Design the rear hub of a wheel reducer's output. Depths count backward from its front face, which looks at the gear discs.

- A taper bearing's inner ring, 50 mm bore and 15 wide, sits outside it from 0.5 to 15.5 mm. A 0.5 mm preload shim, 50.1 × 62, lies behind that and needs a stop.
- A 6002 ball bearing, 32 mm outside and 9 wide, sits inside it from 2 to 11 mm. Its outer ring sees a turning load.
- Eight 6 mm pins on a 42 mm circle, first at 0°, enter 4 mm from the front and bottom there. An M3 screw passes through each from behind; the heads seat at 7.6 mm.
- A fixed motor spigot stands at 18.6 mm, inside a 60 mm bore that begins at 16.6 mm; ahead of that the housing is 73 mm wide.

The taper bearing carries 0.6 kN, and each pin pushes sideways with up to 470 N. It turns at 190 rpm in grease; 2,000 a year.

Two bearings and eight pins must run true to each other in an 18 mm long ring. It is turned from C45, and both bearing seats are ground in one holding.

Outside, a 50.02 mm seat grips the inner ring by 0.02 mm. A 56 mm collar, 2 mm thick, stops the shim and turns freely in the 60 mm bore, 0.6 mm short of the spigot. In a plain corner between seat and collar, a grinding wheel's radius of 0.2 mm would hold the shim 0.08 mm off the collar, more than the 0.02 to 0.04 mm of preload that it sets. So a groove relieves that corner, 1.5 mm long on the seat, 0.5 mm wide on the collar and 0.2 mm deep into both. The shim lies round the groove and can slip 0.24 mm sideways, up to its floor; the groove's own corner is therefore at most 0.2 mm round, which stays below the collar's face. Inside, the 31.99 mm seat grips the ball bearing's outer ring, as its turning load asks, and a 28 mm bore leaves the shoulder behind it.

The sockets are 6.02 mm, so the ring slips onto the pins and the screws draw it down on their ends. The heads sink into 6 mm counterbores, 10.4 mm deep from behind, which leave 3.6 mm of steel under them. The wall between counterbore and outer bearing seat is 1.0 mm, as it is outside the sockets, and 0.8 mm at the groove; the thinnest spot is at the sockets' mouths, where the front chamfer leaves 0.5 mm.

CAD program (build123d, mm):

```python
"""Carrier ring. The output's rear hub. It slips onto the pins, and its screws draw it down on their ends.

Here z = 0 is the collar's rear face and z runs forward; the front face, from which the brief counts its depths, is at z = 18.
"""

import math
from build123d import *

EDGE = 0.5  # lead-in chamfers
PRESS, SEAT_GRIP = 0.02, 0.01  # the taper bearing's grip, and also the pins' play in their sockets; the ball bearing's grip
CLEAR = {3: 3.4, 4: 4.5, 5: 5.5, 6: 6.6}
MAIN_D = 50
MAIN_W = 15
MAIN_AT = 34.5
PRELOAD_SHIM = (50.1, 62, 0.5)  # picked in steps of 0.02, for 0.02 to 0.04 of preload
DISC_T, DISC_PLAY, HUB_PROUD = 10, 0.1, 0.5  # the discs run between the two hubs, which stand proud of the main bearings
NEEDLE_W = 13
OUTPUT_PINS = 8
OUTPUT_PIN_PCD = 42
OUTPUT_PIN_D = 6
PIN_SOCKET = 4
CARRIER_D, CARRIER_FLANGE_T = 56, 2
RELIEF_L, RELIEF_W, RELIEF_DEPTH = 1.5, 0.5, 0.2  # the groove between seat and collar: along the seat, up the collar, and into both; its corner is at most 0.2 round, so that the shim lies flat
CARRIER_SCREW_L = 40
CARRIER_SINK_D = 6
CARRIER_SCREW_IN = 5
INPUT_BEARING, INPUT_INSET, INPUT_SHOULDER_D = (15, 32, 9), 2, 28  # 6002 with C3 play, so far inside each hub
GEAR_GAP = DISC_T + NEEDLE_W + 4 * DISC_PLAY
OUTPUT_AT = MAIN_AT - HUB_PROUD
CARRIER_FACE_AT = OUTPUT_AT - GEAR_GAP
REAR_MAIN_AT = CARRIER_FACE_AT - HUB_PROUD
PRELOAD_SHIM_AT = REAR_MAIN_AT - MAIN_W - PRELOAD_SHIM[2]
CARRIER_AT = PRELOAD_SHIM_AT - CARRIER_FLANGE_T
CARRIER_SCREW_AT = OUTPUT_AT + PIN_SOCKET + CARRIER_SCREW_IN - CARRIER_SCREW_L
DOWN = (Align.CENTER, Align.CENTER, Align.MAX)


def polar(radius, angle):
    return radius * math.cos(math.radians(angle)), radius * math.sin(math.radians(angle))


def circle_of(pcd, turns):
    return [polar(pcd / 2, turn) for turn in turns]


def evenly(count, first=0):
    return [first + 360 * k / count for k in range(count)]


OUTPUT_PIN_SPOTS = circle_of(OUTPUT_PIN_PCD, evenly(OUTPUT_PINS))


def half_section(*contours):
    """The half section of a round piece, from contours of (diameter, z) that all run the same way."""
    points = contours[0] + (contours[1][::-1] if len(contours) > 1 else [(0, contours[0][-1][1]), (0, contours[0][0][1])])
    with BuildSketch(Plane.XZ) as sketch:
        with BuildLine():
            Polyline(*[(d / 2, z) for d, z in points], close=True)
        make_face()
    return sketch.sketch


def outside(d, low, high, first=EDGE, last=EDGE):
    """An outer diameter from low to high, with a chamfer at either end."""
    return [*([(d - 2 * first, low)] if first else []), (d, low + first), (d, high - last), *([(d - 2 * last, high)] if last else [])]


def inside(d, low, high, first=EDGE, last=EDGE):
    """A bore from low to high, with a chamfer at either end."""
    return [*([(d + 2 * first, low)] if first else []), (d, low + first), (d, high - last), *([(d + 2 * last, high)] if last else [])]


def sink(d, depth):
    """A flat-bottomed hole, downward from each location."""
    Cylinder(d / 2, depth, align=DOWN, mode=Mode.SUBTRACT)


def from_above(spots, z):
    return Locations(*[(x, y, z) for x, y in spots])


def from_below(spots, z):
    return Locations(*[Location((x, y, z), (180, 0, 0)) for x, y in spots])


CONE_SEAT_D, INPUT_SEAT_D, INPUT_SEAT = MAIN_D + PRESS, INPUT_BEARING[1] - SEAT_GRIP, INPUT_INSET + INPUT_BEARING[2]
CARRIER_H, CARRIER_SINK = CARRIER_FACE_AT - CARRIER_AT, CARRIER_SCREW_AT - CARRIER_AT
RELIEF_D, RELIEF_Z = CONE_SEAT_D - 2 * RELIEF_DEPTH, CARRIER_FLANGE_T - RELIEF_DEPTH  # the groove's floors
CARRIER_RELIEF = [(CONE_SEAT_D + 2 * RELIEF_W, CARRIER_FLANGE_T), (CONE_SEAT_D + 2 * (RELIEF_W - RELIEF_DEPTH), RELIEF_Z), (RELIEF_D, RELIEF_Z), (RELIEF_D, RELIEF_Z + RELIEF_L)]
CARRIER_OUTSIDE = outside(CARRIER_D, 0, CARRIER_FLANGE_T, last=0) + CARRIER_RELIEF + outside(CONE_SEAT_D, CARRIER_FLANGE_T + RELIEF_L, CARRIER_H, first=0)
CARRIER_INSIDE = inside(INPUT_SHOULDER_D, 0, CARRIER_H - INPUT_SEAT, last=0) + inside(INPUT_SEAT_D, CARRIER_H - INPUT_SEAT, CARRIER_H, first=0)

with BuildPart() as ring:
    revolve(half_section(CARRIER_OUTSIDE, CARRIER_INSIDE), axis=Axis.Z)
    with from_above(OUTPUT_PIN_SPOTS, CARRIER_H):
        sink(OUTPUT_PIN_D + PRESS, PIN_SOCKET)
        sink(CLEAR[3], CARRIER_H)
    with from_below(OUTPUT_PIN_SPOTS, 0):
        sink(CARRIER_SINK_D, CARRIER_SINK)

result = ring.part
```
